Design the lid of a greased gear case on a robot vacuum's swinging wheel arm. It also carries the arm's outer pivot. Millimetres: u from the pivot toward the wheel, v across, z outward from the case floor.

- Case rim at z 8, a band round circles of radius 6 at (0, ±7), 16.4 at (17, 0) and 18.5 at (57.1, 0). Its 2.2 screws stand at (-8.2, 0) and (45, ±17).
- 2 mm gear pins need their outer ends held: at u 17, ending at z 10.7, and at u 35.9, ending at z 13.5. Either may be 0.5 longer.
- Gears reach z 7.6. The last pair reaches z 11.8, with radius 6.3 at u 35.9 and 16.6 at u 57.1. Their gate stubs, up to 0.5 high, circle at radii 3.3 and 7.
- A fixed 4 mm pivot pin enters from outside to z 8.6. The arm swings 27 degrees on it under 30 N.
- Nothing beyond z 14.4.
- 600,000 a year.

The pin holes set the gear centres, so I want a stiff plastic that holds its size: nylon with 30 % glass, moulded.

Only the last gear pair stands above the rim. There the cover is a cup with 1.5 mm walls and its inner face at z 12.1, 0.3 mm clear of the gears. Over the rest it drops to a 1.4 mm plate. Two shallow ring grooves, 2.8 mm wide and 0.5 mm deep, let the gate stubs pass.

The pin at u 17 ends in a blind hole to z 11.6, which leaves 0.9 mm for a long pin. The other hole goes right through. Both are 2.05 mm wide, so the lid drops on without a press.

The pivot boss has a 4.2 mm hole with 5 mm of it on the pin. 30 N over 4 × 5 mm is 1.5 MPa, low enough for a slow swing. The outer screw heads sit in pockets on seats at z 9.4, below the outer face.

The part in CadQuery (millimetres):

```python
"""Wheel gear cover."""

from math import acos, asin, atan2, degrees, cos, hypot, radians, sin, tan
import cadquery as cq

DRAFT = 0.55
THIN_COVE = 0.8
CLEAR_S = 2.5
PINION, FIRST_WHEEL = (0.5, 12, 0.3), (0.5, 56, -0.3)
FIRST_PINION, SECOND_WHEEL = (0.6, 13, 0.3), (0.6, 50, -0.3)
SECOND_PINION, OUTPUT_WHEEL = (0.8, 13, 0.3), (0.8, 40, -0.3)
GATE_SINK = 0.5
GATE_GROOVE = 2.8
SECOND_GATE_R = 3.3
OUTPUT_GATE_R = 7
CASE_WALL = 1.5
CASE_SPLIT = 8
CASE_SEAT = 9.4
CASE_DEPTH = 13.6
PIN_D = 2


def centres(a, b):
    return a[0] * (a[1] + b[1]) / 2


def polar(r, angle, about=(0, 0)):
    return about[0] + r * cos(radians(angle)), about[1] + r * sin(radians(angle))


FIRST_U = centres(PINION, FIRST_WHEEL)
SECOND_U = FIRST_U + centres(FIRST_PINION, SECOND_WHEEL)
ARM_L = SECOND_U + centres(SECOND_PINION, OUTPUT_WHEEL)
ARM_MID_R = 16.4
ARM_END_R = 18.5
ARM_STEP = 26.5
ARM_SCREWS = [(-8.2, 0), (45, 17), (45, -17)]


def level(z):
    return cq.Workplane("XY", origin=(0, 0, z))


def hull(plane, *circles):
    """The outline of a band laid anticlockwise round circles (x, y, r)."""
    ways = [
        degrees(atan2(b[1] - a[1], b[0] - a[0]) - acos((a[2] - b[2]) / hypot(b[0] - a[0], b[1] - a[1])))
        for a, b in zip(circles, circles[1:] + circles[:1])
    ]
    for k, (x, y, r) in enumerate(circles):
        start, sweep = ways[k - 1], (ways[k] - ways[k - 1]) % 360
        first = polar(r, start, (x, y))
        plane = plane.lineTo(*first) if k else plane.moveTo(*first)
        plane = plane.threePointArc(polar(r, start + sweep / 2, (x, y)), polar(r, start + sweep, (x, y)))
    return plane.close()


def pierce(points, d, a, b):
    """A short opening with straight sides."""
    return level(a).pushPoints(points).circle(d / 2).extrude(b - a)


def arm_recess(inset):
    """The deep part of the cover, over the last pair of gears."""
    lean = asin((ARM_END_R - ARM_MID_R) / (ARM_L - FIRST_U))
    r = ARM_END_R - inset
    x, y = polar(r, 90 + degrees(lean), (ARM_L, 0))
    start = ARM_STEP + inset
    start_y = y - (x - start) * tan(lean)
    return (
        level(CASE_SPLIT)
        .moveTo(start, -start_y)
        .lineTo(x, -y)
        .threePointArc((ARM_L + r, 0), (x, y))
        .lineTo(start, start_y)
        .close()
        .extrude(inside - CASE_SPLIT, taper=DRAFT)
        .faces(">Z")
        .edges()
        .fillet(THIN_COVE)
    )


def gate_groove(u, r):
    half, slope = GATE_GROOVE / 2, GATE_SINK * tan(radians(20))
    return (
        cq.Workplane("XZ", origin=(u, 0, 0))
        .polyline([
            (r - half, inside),
            (r + half, inside),
            (r + half - slope, inside + GATE_SINK),
            (r - half + slope, inside + GATE_SINK),
        ])
        .close()
        .revolve(360, (0, 0, 0), (0, 1, 0))
    )


inside = CASE_DEPTH - CASE_WALL

# The cup that closes the gear case, with sunk seats for its screws
cover = hull(
    level(CASE_SPLIT),
    (0, -7, 6),
    (FIRST_U, 0, ARM_MID_R),
    (ARM_L, 0, ARM_END_R),
    (FIRST_U, 0, ARM_MID_R),
    (0, 7, 6),
).extrude(CASE_DEPTH - CASE_SPLIT, taper=DRAFT)
cover = (
    cover.union(level(CASE_SPLIT).pushPoints(ARM_SCREWS).circle(6.8 / 2).extrude(CASE_DEPTH - CASE_SPLIT, taper=DRAFT))
    .cut(arm_recess(CASE_WALL))
    .union(level(CASE_SPLIT).pushPoints(ARM_SCREWS).circle(6.6 / 2).extrude(CASE_DEPTH - 1 - CASE_SPLIT))
    .cut(pierce(ARM_SCREWS, 4.6, CASE_SEAT, CASE_DEPTH))
    .cut(pierce(ARM_SCREWS, CLEAR_S, CASE_SPLIT, CASE_DEPTH))
)

for u, r in ((SECOND_U, SECOND_GATE_R), (ARM_L, OUTPUT_GATE_R)):  # grooves for the gears' gate stubs
    cover = cover.cut(gate_groove(u, r))

cover = cover.cut(
    level(CASE_DEPTH)
    .moveTo((ARM_STEP - 30) / 2, 0)
    .rect(ARM_STEP + 30, 60)
    .extrude(CASE_SEAT - CASE_DEPTH, taper=DRAFT)
)

# Outer seats of the gear pins, with room for a pin that is 0.5 long
cover = (
    cover.union(level(CASE_SEAT).moveTo(FIRST_U, 0).circle(5.4 / 2).extrude(CASE_DEPTH - 1 - CASE_SEAT, taper=DRAFT))
    .cut(pierce([(FIRST_U, 0)], PIN_D + 0.05, 0, CASE_DEPTH - 2))
    .cut(pierce([(SECOND_U, 0)], PIN_D + 0.05, 0, CASE_DEPTH))
    .union(level(CASE_SEAT).circle(7.6 / 2).extrude(CASE_DEPTH - CASE_SEAT, taper=DRAFT))
    .cut(pierce([(0, 0)], 4.2, CASE_SPLIT, CASE_DEPTH))
)

result = cover
```
